Three M2.5 cap screws hold a drone's motor plate to a pod made of two nylon halves. Nylon creeps, and the screws would work loose in service. Design the part at each screw that prevents this.

Start from the underside of the motor plate. The upper pod half is 11 mm high, and the lower half has a seat 5 mm further down, facing the screw head, so the seat is 16 mm below the plate. The halves clasp the arm's tube. They touch only at the outer screw; at the two inner ones a gap of 0.3 mm is left between them, so that the screws draw the lower half onto the tube. Both halves have holes 4.1 mm wide at the split; those in the lower half open to 5.5 mm beyond the seat. The same part should line the two halves up with each other and still press them lightly together.

Screw preload is about 800 N. The motor vibrates whenever it runs. There are 18 in each aircraft, so 5,400 a year.

The preload has to pass from screw head to motor plate through metal, so this is a rigid sleeve with a flange, turned from 6061-T6.

Its barrel is 15.96 mm long, 0.04 mm shorter than the way from plate to seat. Tightening draws the lower half up by just that much, against the upper half and the tube, and then stops on metal. If the nylon creeps, the screw keeps its tension.

The barrel is 4 mm outside, which fits the 4.1 mm holes and dowels the two halves. The 2.7 mm bore clears the screw. The flange, 5.4 mm across and 0.8 mm thick, bears on the seat and carries the screw head.

The far end tapers to 3.6 mm to find the second hole. That end is the weakest section: 800 N on 4.45 mm² is 180 MPa, against a yield of 276 MPa. At 5,400 a year it suits a bar-fed lathe.

The part in CadQuery (millimetres):

```python
"""Pod sleeve. Dowels the halves, and takes the screw's preload from head to motor plate, so that the nylon's creep can't loosen it.
The flange bears on the seat at z = 0, and the barrel runs up to the motor plate's underside at z = 15.96."""

import cadquery as cq

CLEAR = {2.5: 2.7, 3: 3.2}
RING_H = 11
POD_SEAT = 5
LIMITER_D, LIMITER_LIP_D, LIMITER_LIP, POD_SQUEEZE = 4, 5.4, 0.8, 0.04  # sleeves round the pod's screws
LIMITER_L = RING_H + POD_SEAT - POD_SQUEEZE

LIMITER_SECTION = [(LIMITER_D / 2 - 0.2, LIMITER_L), (LIMITER_D / 2, LIMITER_L - 0.5), (LIMITER_D / 2, 0), (LIMITER_LIP_D / 2, 0), (LIMITER_LIP_D / 2, -LIMITER_LIP)]
points = [(CLEAR[2.5] / 2, LIMITER_L), *LIMITER_SECTION, (CLEAR[2.5] / 2, -LIMITER_LIP)]

result = cq.Workplane("XZ").polyline(points).close().revolve(360, (0, 0), (0, 1))
```
